Two parallel plates in a small quadcopter frame clamp four motor arms cut from 2.5 mm 7075-T6 sheet; this part keeps the plates the same distance apart along the middle, and stops the arms as they are pushed in by hand. From the frame's centre, X right and Y forward, the arms' inner ends lie on x = ±6.1 up to 2.5 mm either side of the X axis and slant from there to (±3.4, ±7.5), two M2 screws pass at (±8.6, -18), the head of another M2 screw (4 mm across, 1.3 high) sits between the plates at (0, -12), and a 7 mm hole through both plates at the centre stays open. It carries only screw clamping and assembly pushes, gets wet, and is needed 2,000 times a year.

The thickness has to equal the arms', or the plates clamp one and not the other. So I cut the key by laser from the arms' own 2.5 mm 7075-T6 sheet, where any variation in the sheet is shared, and anodise it against wet.

The hub is an eight-sided shape, 12 mm wide and 15 mm long. Its faces lie 0.1 mm inside the arm ends, so all four arms fit and still find a stop. Around the 7 mm centre hole at least 2.5 mm remains.

A neck runs back from the hub to a cross bar. In the neck, a 4.8 mm hole gives the screw head 0.4 mm all round and leaves a rim of about 1.4 mm. The bar is 4.8 mm wide, with two 2.2 mm holes for the M2 screws. These screws hold the key in place and keep it from turning, so it needs no fastening of its own.

CAD program (CadQuery, mm):

```python
"""Centre key. Held by the two M2 screws through its bar, it keeps the two plates apart and stops the arm roots as they slide in."""

import math
import cadquery as cq

PLATE_T = 2.5  # bottom plate, arms, key and upper plate
CORNER_R = 1  # the hub's corners, and those between neck and bar
M2_CLEAR = 2.2
MIDDLE_POST = (8.6, -18)
KEY_HALF, KEY_BAR_H, KEY_RIM = 3.3, 4.8, 1.4
KEY_HUB = [(KEY_HALF, 7.5), (6, 2.5)]
CENTRE_HOLE_D = 7
STACK_Y = 6
STACK_PITCH = 25.5
HEAD_ROOM_D = 4.8  # round the screw head that sits between the plates at (0, -12)
STACK_R = STACK_PITCH / math.sqrt(2)
STACK_SCREWS = [(0, STACK_Y + STACK_R), (STACK_R, STACK_Y), (0, STACK_Y - STACK_R), (-STACK_R, STACK_Y)]


def rounded(corners, thickness):
    """A plate through the corners (x, y, radius)."""
    plate = cq.Workplane("XY").polyline([corner[:2] for corner in corners]).close().extrude(thickness)
    for x, y, radius in corners:
        plate = plate.edges(cq.selectors.NearestToPointSelector((x, y, thickness / 2))).fillet(radius)
    return plate


def other_side(corners):
    return [(-x, *rest) for x, *rest in corners]


def both_sides(half):
    """The whole of an outline or hole pattern that is symmetric about Y."""
    return [*half, *other_side([corner for corner in reversed(half) if corner[0]])]


def across(corners):
    """The same corners across the X axis, in the order that carries an outline on."""
    return [(x, -y, *rest) for x, y, *rest in reversed(corners)]


post_x, post_y = MIDDLE_POST
half = KEY_BAR_H / 2
hub = [(*corner, CORNER_R) for corner in KEY_HUB]
bar = [(post_x + half, post_y + half, 2), (post_x + half, post_y - half, 2)]
outline = both_sides([*hub, *across(hub), (HEAD_ROOM_D / 2 + KEY_RIM, STACK_SCREWS[2][1], 3), (KEY_HALF, post_y + half, CORNER_R), *bar])

key = (
    rounded(outline, PLATE_T)
    .faces(">Z")
    .workplane(origin=(0, 0, 0))
    .hole(CENTRE_HOLE_D)
    .pushPoints([STACK_SCREWS[2]])
    .hole(HEAD_ROOM_D)
    .pushPoints(both_sides([MIDDLE_POST]))
    .hole(M2_CLEAR)
)

result = key
```
